- Housing of a robot's zoom camera; it tilts 90° up and down between two yoke arms.
- Datum: where the tilt axis crosses the camera's axis; forward, left, up.
- Yoke arms' inner faces: 48 mm each side. A fixed plate lies 91 mm below.
- Left: a tilt actuator, body 43.9 mm across and 22 mm deep, flange 59 mm, four M3 screws on a 52 mm circle, 20° above and below level. It needs 10 mm between its seat and the yoke. Right: a pivot pin of 12.45 mm.
- Inside: a camera 63.9 mm across and 45 mm long, behind a glass window of 63.8 × 3 mm. A rear cap has a 63.9 mm spigot, 12 mm long.
- On top: two lamp housings, 40 mm across, 19° each side of upright; wires enter 18 mm forward.
- Rain, knocks. 60 a year.

Everything inside is round, so the barrel is turned from 6061 bar: 90 mm outside, bored 64 mm from the rear. A lip with a 54 mm opening stays at the front, and the window is glued against it from inside.

The plate below limits the length. The front face is 78 mm forward, and with a 3 mm chamfer its edge swings at 88.6 mm, so it clears by 2.4 mm. The rear ends at 60 mm.

The actuator's seat must be 38 mm out. A flat milled there, 66 mm long, takes its four screws and still leaves 6 mm of wall over the bore. The flat is only 48 mm high, so the flange overhangs it by 5.4 mm above and below. A like flat on the right gives the same room. A 44 mm bore lets the actuator's body in, behind the camera. Opposite it, a 12.5 mm hole runs on the pivot pin.

Two M5 set screws from below hold camera and cap, so both come out rearward, the camera once the actuator is off. Two 7 mm holes lead to the lamps. The thick wall gives the lamp housings' welds something solid.

The part in CadQuery (millimetres):

```python
"""Camera barrel."""

import math
import cadquery as cq

SIDES = (-1, 1)  # right, left


def polar(radius, angle):
    return radius * math.cos(math.radians(angle)), radius * math.sin(math.radians(angle))


CAMERA_D, CAMERA_BORE, CAMERA_X, CAMERA_FLAT, LAMP_D = 90, 64, (-60, 78), 38, 40
SERVO_D = 44
SERVO_SCREW_D = 3
SERVO_SCREWS = [polar(26, a) for a in (20, 160, 200, 340)]


def make_camera_barrel():
    rear, front = CAMERA_X
    outer, bore, window = CAMERA_D / 2, CAMERA_BORE / 2, 54 / 2

    # Half section (x, radius), turned about the roll axis
    barrel = (
        cq.Workplane("XY")
        .polyline([
            (rear + 0.5, bore), (rear, bore + 0.5),
            (rear, outer),
            (8, outer), (8, outer - 1), (10, outer - 1), (10, outer),
            (front - 3, outer), (front, outer - 3),
            (front, window + 2), (front - 2, window),
            (front - 4, window), (front - 4, bore),
        ])
        .close()
        .revolve(360, (0, 0), (1, 0))
    )

    # Flats on both sides
    depth = outer - CAMERA_FLAT
    for side in SIDES:
        barrel = barrel.cut(
            cq.Workplane("XY").box(66, depth, 80).translate((0, side * (CAMERA_FLAT + depth / 2), 0))
        )

    # Tilt servo on the left, with its tapped holes, and pivot on the right
    left_flat = cq.Workplane("XZ", origin=(0, CAMERA_FLAT, 0))
    barrel = barrel.cut(left_flat.circle(SERVO_D / 2).extrude(CAMERA_FLAT))
    barrel = barrel.cut(cq.Workplane("XZ").circle(12.5 / 2).extrude(CAMERA_FLAT))

    # Holes through the bottom wall
    barrel = barrel.cut(
        cq.Workplane("XY").pushPoints([(48, 0), (rear + 6, 0)]).circle(5 / 2).extrude(-CAMERA_D)
    )

    barrel = barrel.cut(
        cq.Workplane("XZ", origin=(0, CAMERA_FLAT, 0))
        .pushPoints(SERVO_SCREWS)
        .circle(SERVO_SCREW_D / 2)
        .extrude(10)
    )

    # Lamp cable holes
    lamp_z = (CAMERA_D + LAMP_D) / 2
    for side in SIDES:
        barrel = barrel.cut(
            cq.Workplane("XY", origin=(18, 0, lamp_z))
            .circle(7 / 2)
            .extrude(-40)
            .rotate((0, 0, 0), (1, 0, 0), side * 19)
        )
    return barrel


result = make_camera_barrel()
```
